We need the coupling between the robot's spindle and the bracket that carries the soldering iron. It comes off for service and has to go back with the tip at the same height and angle.

The spindle is a 20 mm shaft hanging down. From its lower end an upright keyway, 4 wide and 11 long, runs up one side, with its floor 7 from the axis. The bracket's flat face stands 19 from the axis on that side. It has clearance holes for two M4 screws, 9 either side of the middle and 8 above the shaft's end, and a slot for a 4 mm dowel between them. A ledge on the bracket squares up against this part's underside, 3 below the shaft's end.

Load: 3.5 kg, and 1.25 N m of turning torque. 300 a year.

Height, angle and grip are handled separately. The 20 mm bore is 19 deep and ends on a 3 mm floor, so the shaft's end sets the height. One 4 mm dowel, pressed in through the flat, enters the keyway and sets the angle. Its outer end also centres the bracket. At the shaft's surface it carries 1.25 N m / 10 mm = 125 N.

For grip, a 1.5 mm slit is closed by an M5 screw 17 from the axis. Its head is sunk into the side. The outside diameter of 52 leaves metal round that screw, but at the flat its thread breaks out through the edge over the last 2 mm. The screw is therefore an M5 x 25: from its head's seat, 28 from the flat, it ends 3 short of it.

The flat, 19 from the axis, leaves 9 mm over the bore, and the bracket's M4 threads are 7.5 deep beside it. The hub is 22 high, with the dowel at mid-height.

It is milled from 6061. The bore comes first, and clamp hole and slit last, so the bore stays round.

CAD program (CadQuery, mm):

```python
"""Tool hub. z = 0 is its mid-height, 8 above the shaft's end, and the flat faces +Y. HUB_Z and SHAFT_Z are heights above the bench."""

import cadquery as cq

LEAD_IN = 0.4
PITCH = {3: 0.5, 4: 0.7, 5: 0.8, 6: 1, 8: 1.25}
CLEAR = {3: 3.4, 4: 4.5, 5: 5.5, 6: 6.6, 8: 9}
COUNTERBORE = {3: 6.1, 4: 7.6, 5: 9.5}


def pair(half, middle=0):
    return (middle - half, middle + half)


TIGHT = 0.01  # the dowel's hole is reamed twice this under 4, for a press fit
DOWEL_PRESS = 4 - 2 * TIGHT
SHAFT_D = 20
SHAFT_Z = (537, 787)
HUB_D, HUB_H, HUB_Z, HUB_FLAT, HUB_SCREWS, HUB_CLAMP, SLIT = 52, 22, 534, 19, pair(9), 17, 1.5
HUB_BORE = 12
MIDDLE = [(0, 0)]

TOP = cq.Workplane("XY", origin=(0, 0, HUB_H / 2))
FLAT = cq.Workplane("ZX", origin=(0, HUB_FLAT, 0))  # its points are (z, x)
BACK = cq.Workplane("XZ", origin=(0, -HUB_D / 2, 0))


def tap(wp, size, depth):
    """A blind thread, drilled two and a half pitches deeper."""
    return wp.cboreHole(round(size - PITCH[size], 1), size, depth, depth + 2.5 * PITCH[size])


def seat(wp, d, depth):
    """A reamed or bored H7 hole with its lead-in."""
    return wp.cskHole(d, d + 2 * LEAD_IN, 90, depth)


hub = cq.Workplane("XY").circle(HUB_D / 2).extrude(HUB_H / 2, both=True)
hub = hub.cut(
    cq.Workplane("XY", origin=(0, HUB_FLAT, 0)).box(2 * HUB_D, HUB_D, 2 * HUB_H, centered=(True, False, True))
)
hub = seat(hub.copyWorkplane(TOP).pushPoints(MIDDLE), SHAFT_D, HUB_Z + HUB_H - SHAFT_Z[0])  # the shaft's end stops on its floor
hub = hub.copyWorkplane(TOP).pushPoints(MIDDLE).hole(HUB_BORE, HUB_H)
hub = seat(hub.copyWorkplane(FLAT).pushPoints(MIDDLE), DOWEL_PRESS, HUB_FLAT)  # one dowel keys the shaft and centres the arc bracket
hub = hub.cut(cq.Workplane("XY").box(HUB_D, SLIT, 2 * HUB_H, centered=(False, True, True)))
hub = (
    hub.copyWorkplane(BACK)
    .pushPoints([(HUB_CLAMP, 0)])
    .cboreHole(CLEAR[5], COUNTERBORE[5], HUB_D / 2 - 9, HUB_D / 2)
)
hub = hub.copyWorkplane(FLAT).pushPoints([(0, HUB_CLAMP)]).hole(5, HUB_FLAT)
hub = tap(hub.copyWorkplane(FLAT).pushPoints([(0, x) for x in HUB_SCREWS]), 4, 7.5)

result = hub
```
